Desk rails of 20 mm square steel tube, with a 17.6 mm square bore, are pulled end-on against the frame by M6 bolts. This part gives the bolt its thread inside the rail's end. The bolt lies on the tube's axis and reaches 10 mm past the end face. That face must seat flat on the frame, so nothing may stand proud of it. Tightening to 5 N m pulls with 4.2 kN, and the buyer may take the joint apart and rebuild it. Each desk has 15 of these joints, so 450,000 parts are needed a year.

The thread should be at least one bolt diameter long, yet a solid block of that depth would waste steel. A 3 mm square flange with an 11 mm round collar gives 7 mm of M6 thread. At this volume it is cold headed from C10C steel, which also welds well, and its flange is trimmed square.

The flange is 17.3 mm wide, 0.3 mm less than the bore, so it slides in and can't turn. It is welded in 2.5 mm below the tube's end, where the bead has room and stays clear of the seating face. The bolt then reaches 7.5 mm past the flange's face and fills the thread.

The collar points into the tube. The 4.2 kN pull shears the flange round it at 4,200 / (π x 11 x 3) = 40.5 MPa, and a 0.5 mm fillet eases that corner. The thread is tapped after welding, so heat and spatter can't spoil it, and masked during coating.

The part in FreeCAD (millimetres):

```python
"""Nut plate. A square flange that closes a rail's end; its collar, tapped M6, points into the tube."""

import FreeCAD as App
import Part
from FreeCAD import Vector

TUBE = 20
WALL = 1.2
TUBE_R = 2
WELD_PLAY = 0.3  # of a nut in a tube's bore
BORE = TUBE - 2 * WALL
M6 = 6
PLATE_W, PLATE_T, COLLAR_D, COLLAR_R, NUT_L = BORE - WELD_PLAY, 3, 11, 0.5, 7  # nut plate in a rail's end

plate = Part.makeBox(PLATE_W, PLATE_W, PLATE_T, Vector(-PLATE_W / 2, -PLATE_W / 2, 0))
corners = [e for e in plate.Edges if e.BoundBox.ZLength > PLATE_T / 2]
plate = plate.makeFillet(TUBE_R, corners)

collar = Part.makeCylinder(COLLAR_D / 2, NUT_L - PLATE_T, Vector(0, 0, PLATE_T))
nut = plate.fuse(collar)
root = [
    e
    for e in nut.Edges
    if isinstance(e.Curve, Part.Circle)
    and abs(e.Curve.Radius - COLLAR_D / 2) < 1e-6
    and abs(e.Curve.Center.z - PLATE_T) < 1e-6
]
nut = nut.makeFillet(COLLAR_R, root)

result = nut.cut(Part.makeCylinder(M6 / 2, NUT_L))
Part.show(result)
```
